This is one of the sliding jaws that close a wearable hand's cuff on the wearer's palm. Measure from the cuff's centre, x outward and z up.

The jaw slides along x in a 4.4 mm gap between two fixed ovals, whose opening ends in half circles of 17.5 mm radius centred at x = 31. Drawn back, the jaw must leave that opening free. From there it closes by 11 mm, and it must be captive at both ends. Pins of 2 mm cross the gap at x = 19 and 23, z = ±25. Two fixed plates fill z = 17.5 to 21.5, above and below, out to x = 19.8.

An identical jaw comes from the other side and mustn't touch this one. Rubber bands join the two above and below, bearing at x = 9, z = ±29.9 when closed, with up to 8 N in all. Indoor use, 20,000 a year.

The jaw has to be thin, flat and guided on pins that are already there, so I laser cut it from 4 mm birch plywood. That leaves 0.4 mm of play in the gap.

It is a C with a 35 mm bore centred at x = 20 when closed, so 11 mm of travel brings it level with the ovals' opening. Its arms lie outside the fixed plates with 0.2 mm to spare, and end 1 mm short of the centre, which leaves 2 mm between the jaws.

Each arm has one slot, from x = 7 to 24. Closed, its outer end meets the pin at 23. Drawn back, its inner end meets the pin at 19. The slot is 2.9 mm wide so that the laser can cut it with the outline. That leaves only about 2 mm of wood on either side, the jaw's weak spot.

A hook 5.5 mm high stands on each arm, with a 3 mm lip that keeps the band from slipping off. Equal hooks above and below keep the pull central.

CAD program (FreeCAD, mm):

```python
"""Cuff jaw, closed. It is drawn flat: y here is the cuff's z, and the thickness runs along z."""

import FreeCAD as App
import Part
from FreeCAD import Vector

PLY = 4
PLAY = 0.1  # half the gap between an arm and its fixed plate
PIN = 2  # birch toothpick; it goes in whole, led by its point, and is snipped flush
SLOT = 2.9  # narrowest closed opening that is cut in this plywood
SLOT_PLAY = (SLOT - PIN) / 2
CUFF_HALF = 31
CUFF_IN = 17.5
CUFF_OUT = 28.5
CUFF_SEAT = CUFF_IN + PLY
CUFF_PIN_X, CUFF_PIN_Z = (19, 23), 25
JAW_STROKE = 11
JAW_CENTRE = CUFF_HALF - JAW_STROKE
JAW_HOOK_X = 9
JAW_HOOK_HIGH = 5.5


def arc(a, b, c):
    return Part.Arc(Vector(*a), Vector(*b), Vector(*c)).toShape()


def slot(x0, x1, y, width):
    """A solid to cut a slot along x, with its end arcs centred on x0 and x1."""
    r = width / 2
    edges = [
        Part.makeLine(Vector(x0, y - r, 0), Vector(x1, y - r, 0)),
        arc((x1, y - r, 0), (x1 + r, y, 0), (x1, y + r, 0)),
        Part.makeLine(Vector(x1, y + r, 0), Vector(x0, y + r, 0)),
        arc((x0, y + r, 0), (x0 - r, y, 0), (x0, y - r, 0)),
    ]
    return Part.Face(Part.Wire(edges)).extrude(Vector(0, 0, PLY))


top, lip = CUFF_OUT + JAW_HOOK_HIGH, CUFF_OUT + 2.8
seat = CUFF_SEAT + 2 * PLAY
# each arm runs from the outer arc, round its hook, and back to the inner arc
upper = [
    Vector(JAW_CENTRE, CUFF_OUT, 0),
    Vector(JAW_HOOK_X, CUFF_OUT, 0),
    Vector(JAW_HOOK_X, lip, 0),
    Vector(JAW_HOOK_X + 3, lip, 0),
    Vector(JAW_HOOK_X + 3, top, 0),
    Vector(JAW_HOOK_X - PLY, top, 0),
    Vector(JAW_HOOK_X - PLY, CUFF_OUT, 0),
    Vector(1, CUFF_OUT, 0),
    Vector(1, seat, 0),
    Vector(JAW_CENTRE, seat, 0),
    Vector(JAW_CENTRE, CUFF_IN, 0),
]
lower = [Vector(p.x, -p.y, 0) for p in reversed(upper)]
inner = arc((JAW_CENTRE, CUFF_IN, 0), (JAW_CENTRE + CUFF_IN, 0, 0), (JAW_CENTRE, -CUFF_IN, 0))
outer = arc((JAW_CENTRE, -CUFF_OUT, 0), (JAW_CENTRE + CUFF_OUT, 0, 0), (JAW_CENTRE, CUFF_OUT, 0))
outline = Part.Wire(Part.makePolygon(upper).Edges + [inner] + Part.makePolygon(lower).Edges + [outer])
part = Part.Face(outline).extrude(Vector(0, 0, PLY))

# rounded hook corners
corners = [
    e for e in part.Edges
    if abs(abs(e.CenterOfMass.y) - top) < 1e-3 and abs(e.CenterOfMass.z - PLY / 2) < 1e-3
]
part = part.makeFillet(1, corners)

for z in (-CUFF_PIN_Z, CUFF_PIN_Z):  # guide slots
    part = part.cut(slot(CUFF_PIN_X[0] - JAW_STROKE + SLOT_PLAY, CUFF_PIN_X[1] - SLOT_PLAY, z, SLOT))

result = part
Part.show(result)
```
